Please design the lit surround of a toy robot's left eye, 20,000 a year. It glows round a black pupil and carries it.

It sits in a 12.4 mm round hole in the shell, bored straight fore and aft. Measured from the floor on the body's axis, the hole's centre is 11 mm to the left, 43.6 mm up and 30.5 mm forward. There the shell is a cone of 32.4 mm outer radius that narrows upwards by 3.3° a side; its wall is 1.8 mm thick. The piece goes in from inside and must not be pushed or pulled out forwards.

The pupil is 9.6 mm across and 2.15 mm deep: its back is level with the wall's inner face, and its front stands 0.35 mm proud of the outer face. Two 2 mm studs on its back, 5 mm apart one above the other, are headed over behind your piece.

A lamp shines from behind; its foam surround ends 22.5 mm forward of the axis. Children will poke at the eye.

Seen from the front, this is a glowing band 1.2 mm wide: 12.2 mm outside, with a 9.8 mm pocket for the pupil. Diffusing polycarbonate spreads the single lamp round the band and stands up to poking. Injection moulding gives the curved faces at no extra work per piece.

Behind the wall a flange, 14.2 mm across and 1.2 mm thick, overlaps the hole by 0.9 mm a side. It stops the ring from coming out forwards and offers a face for cement. It also closes the pocket's back, so the lamp shines through it, and two 2.2 mm holes let the pupil's studs pass.

The front and back faces follow the shell's cone, so the ring stands an even 0.2 mm proud although the hole meets the wall at a slant. A 0.3 mm radius softens the front edge. The play is 0.1 mm a side, both in the hole and round the pupil.

The part in CadQuery (millimetres):

```python
"""Left eye ring. The origin is the hole's centre on the shell's outer face; -y is forward, +x the robot's left, z up."""

from math import radians, sqrt, tan
import cadquery as cq

SEAM_Z = 13
FOOT_R = 34.2
TAPER = 3.3
TOP_Z = 61.7
SHELL_WALL = 1.8
EYE_X, EYE_Z, EYE_D, PUPIL_D = 11, 43.6, 12.4, 9.6
RING_PROUD = 0.2
EYE_FILLET = 0.3
EYE_PLAY, EYE_FLANGE_D, EYE_FLANGE_T = 0.1, 14.2, 1.2
STUD_D = 2
STUD_PITCH = 5
EYE_Y = -sqrt((FOOT_R - (EYE_Z - SEAM_Z) * tan(radians(TAPER))) ** 2 - EYE_X**2)


def wall_r(z, out=0):
    return FOOT_R + out - (z - SEAM_Z) * tan(radians(TAPER))


def turned(*points):
    """A body of revolution about z, from (r, z) corners."""
    return cq.Workplane("XZ").polyline(points).close().revolve(360, (0, 0, 0), (0, 1, 0))


def wall_cone(out):
    """The cone of the shell's wall, grown by out, as it lies about the left eye's centre."""
    cone = turned((0, SEAM_Z), (wall_r(SEAM_Z, out), SEAM_Z), (wall_r(TOP_Z, out), TOP_Z), (0, TOP_Z))
    return cone.translate((-EYE_X, -EYE_Y, -EYE_Z))


def eye_disc(d, front, back):
    """A disc along y whose faces follow the shell's wall, front and back outside it."""
    return (
        cq.Workplane("XZ")
        .circle(d / 2)
        .extrude(EYE_D, both=True)
        .intersect(wall_cone(front))
        .cut(wall_cone(back))
    )


right = False

back = -SHELL_WALL - EYE_FLANGE_T
studs = (
    cq.Workplane("XZ")
    .pushPoints([(0, -STUD_PITCH / 2), (0, STUD_PITCH / 2)])
    .circle(STUD_D / 2 + EYE_PLAY)
    .extrude(EYE_D, both=True)
)
ring = (
    eye_disc(EYE_D - 2 * EYE_PLAY, RING_PROUD, -SHELL_WALL)
    .faces("<Y")
    .edges()
    .fillet(EYE_FILLET)
    .union(eye_disc(EYE_FLANGE_D, -SHELL_WALL, back))
    .cut(eye_disc(PUPIL_D + 2 * EYE_PLAY, 1, -SHELL_WALL))
    .cut(studs)
)
if right:
    ring = ring.mirror("YZ")

result = ring
```
